A camera gimbal's mount slides along a rail and is clamped there by a loose piece under a lever screw. Design that piece. The datum is the screw's axis where it crosses the rail's bearing face, which is also the face of the tab that the screw threads into.

1. The rail's edge lies below the screw. Its 45 degree flank would meet the face 11.2 mm below the axis; metal is there from 2.1 to 5 mm behind the face.
2. The tab is 18.5 mm wide, ends 5.5 mm above the axis with 5 mm corner radii, and has 4.2 mm of M4 thread.
3. The screw is 8 mm long under a 7 mm collar, and pulls with 500 N. It should fill the thread.
4. Loosened, the piece must let the mount slide; tightened, it draws it against the rail.

Quantity: 200,000 a year, in sweaty hands and damp bags.

This is a toe clamp: the heel stands on the tab, the toe hooks the flank, and the screw pulls between them. An 8 mm screw less 4.2 mm of thread leaves 3.8 mm, so I make it 3.7 thick.

The heel touches only on its last 1.2 mm; the rest stands 0.5 mm clear, so all the force goes to heel and toe. The heel's contact lies 4.9 mm from the screw and the toe's 13.9, so the toe gets 500 x 4.9 / 18.8 = 130 N. That bends the section at the 4.2 mm hole: 130 x 13.9 / (9.8 x 3.2² / 6) = 108 MPa. Stainless 316 carries it and doesn't rust; zinc would creep under a clamp left tight.

The piece is 20 x 14 mm, with a sloped toe and a relieved underside. Metal injection moulding gives all of that without machining. The heel's corners are rounded by 4.5 mm to follow the tab.

The model, in build123d:

```python
"""Long wedge."""

import math
from build123d import *

DRAFT = 1.5
WEDGE_L, WEDGE_T, WEDGE_GAP = 14, 3.7, 0.5
RAIL_FLANK = 17.8
UPRIGHT_TAB = 34.5
DEPTH_SCREW_Z = 29


def sin(degrees):
    return math.sin(math.radians(degrees))


def tan(degrees):
    return math.tan(math.radians(degrees))


ALONG_X = Plane((0, 0, 0), (0, 1, 0), (1, 0, 0))  # sketches in y and z


def trace_corners(corners, closed=True):
    """Lines and arcs through corners (x, y) or (x, y, radius)."""
    points, stops = [Vector(c[0], c[1]) for c in corners], []
    for k, corner in enumerate(corners):
        here = points[k]
        if len(corner) < 3 or not corner[2]:
            stops.append((here,))
            continue
        back, on = (points[k - 1] - here).normalized(), (points[(k + 1) % len(points)] - here).normalized()
        half = back.get_angle(on) / 2
        reach, middle = corner[2] / tan(half), (back + on).normalized() * (corner[2] / sin(half) - corner[2])
        stops.append((here + back * reach, here + middle, here + on * reach))
    edges = []
    for k, stop in enumerate(stops):
        if len(stop) == 3:
            edges.append(Edge.make_three_point_arc(*stop))
        following = stops[(k + 1) % len(stops)][0]
        if (closed or k < len(stops) - 1) and (following - stop[-1]).length > 1e-6:
            edges.append(Edge.make_line(stop[-1], following))
    return Wire(edges)


def outline(*corners):
    """A sketch through corners (x, y) or (x, y, radius); it faces +Z."""
    turning = sum(a[0] * b[1] - a[1] * b[0] for a, b in zip(corners, corners[1:] + corners[:1]))
    return Face(trace_corners(corners if turning > 0 else corners[::-1]))


def oblong(x0, x1, y0, y1, radius=0):
    return outline((x0, y0, radius), (x1, y0, radius), (x1, y1, radius), (x0, y1, radius))


def rod(at, along, diameter, length, end_diameter=None):
    """A cylinder or cone that starts at a point."""
    plane = Plane(at, z_dir=along)
    if end_diameter is None:
        return Solid.make_cylinder(diameter / 2, length, plane)
    return Solid.make_cone(diameter / 2, end_diameter / 2, length, plane)


def drafted(sketch, z0, z1, draft=DRAFT):
    """A sketch at z0, drawn to z1 and narrowing on the way."""
    face = Pos(0, 0, z0) * (sketch if z1 > z0 else -sketch)
    return Solid.extrude_taper(face, (0, 0, z1 - z0), draft)


def lengthwise(corners, x0, x1):
    """A profile in y and z, drawn from x0 to x1."""
    return Solid.extrude(Pos(x0, 0, 0) * (ALONG_X * outline(*corners)), (x1 - x0, 0, 0))


flank = DEPTH_SCREW_Z - RAIL_FLANK
heel = UPRIGHT_TAB - DEPTH_SCREW_Z

toe = -flank - WEDGE_T + 0.4
with BuildPart() as part:
    add(lengthwise([(toe, WEDGE_T), (toe, WEDGE_T - 0.4), (-flank - WEDGE_GAP, WEDGE_GAP), (heel - 1.5, WEDGE_GAP), (heel - 1.2, 0), (heel, 0), (heel, WEDGE_T)], -WEDGE_L / 2, WEDGE_L / 2))
    add(drafted(oblong(-WEDGE_L / 2, WEDGE_L / 2, toe - 9, heel, heel - 1), WEDGE_T, -1, 0.8), mode=Mode.INTERSECT)
    add(rod((0, 0, -1), (0, 0, 1), 4.2, 6), mode=Mode.SUBTRACT)

result = part.part
```
